A small wiper cleans the window of the robot's zoom camera. Its hub joins the servo's shaft to the wiper arm.

The datum is the outer face of the camera's front plate. The shaft stands 6.3 mm above it, 4 mm across, with a flat 1.5 mm from its axis. The arm is a spring strip 6 mm wide and 0.4 thick, with a 3.2 mm hole on the shaft's axis. Its underside must lie 11 mm above the plate, or the blade presses wrongly. The hub must not rub on the plate.

The servo gives 0.2 N m, 0.3 at peak, to and fro over 85°, and the arm may not slip round on the hub. Arm and hub must come off separately for service. It sits in rain, ice and sun. 60 a year.

I leave 1 mm under the hub, so the strip's seat is 10 mm above its base. The shaft enters a blind 4.05 mm socket, 5.5 deep. An M3 set screw from the side presses on the flat; at 0.3 N m the edge of its 2 mm tip takes 0.3 / 0.001 = 300 N.

One screw on the axis can't stop the strip from turning. So the seat is the floor of a slot across the top, 6.2 mm wide and 1 deep. Its walls hold the 6 mm strip on both sides, and the M3 screw only has to keep it down. That screw's thread has 4.3 mm of metal between seat and socket, whose drill point takes 0.2 mm there.

The hub is 12 mm across and 11 high, which leaves 4 mm of wall round the socket for the set screw's thread.

It is turned from 6061 bar, then slotted and drilled. Aluminium is light and stands the rain with a black finish.

The part in OpenSCAD (millimetres):

```openscad
// Wiper hub. A slot in its top keeps the arm from turning. z = 0 is the hub's base, 1 mm above the camera's front plate.

$fn = 96;

WIPER_HUB_D = 12;
WIPER_HUB_H = 11;
WIPER_SLOT = [6.2, 1];  // width, depth
WIPER_SOCKET = 5.5;
SOCKET_D = 4.05;
THREAD_D = 3;
eps = 0.01;

LEAF_SEAT = WIPER_HUB_H - WIPER_SLOT[1];
WIPER_HUB_PROFILE = [
    [0, 0],
    [WIPER_HUB_D / 2, 0],
    [WIPER_HUB_D / 2, WIPER_HUB_H - 0.5],
    [WIPER_HUB_D / 2 - 0.5, WIPER_HUB_H],
    [0, WIPER_HUB_H]
];

// A blind hole up from z = 0, ending in the drill's point.
module blind_hole(d, depth) {
    rotate_extrude()
        polygon([
            [0, -eps],
            [d / 2, -eps],
            [d / 2, depth],
            [0, depth + d / 2 * tan(20)]
        ]);
}

module hub() {
    difference() {
        rotate_extrude()
            polygon(WIPER_HUB_PROFILE);

        // Slot for the arm
        translate([-WIPER_HUB_D, -WIPER_SLOT[0] / 2, LEAF_SEAT])
            cube([2 * WIPER_HUB_D, WIPER_SLOT[0], WIPER_SLOT[1] + eps]);

        // Shaft socket
        blind_hole(SOCKET_D, WIPER_SOCKET);

        // Arm's screw, from the slot into the socket
        translate([0, 0, WIPER_SOCKET])
            cylinder(d = THREAD_D, h = LEAF_SEAT - WIPER_SOCKET + eps);

        // Set screw, from the side into the socket
        translate([1, 0, WIPER_SOCKET / 2])
            rotate([0, 90, 0])
                cylinder(d = THREAD_D, h = WIPER_HUB_D / 2 - 1 + eps);
    }
}

hub();
```
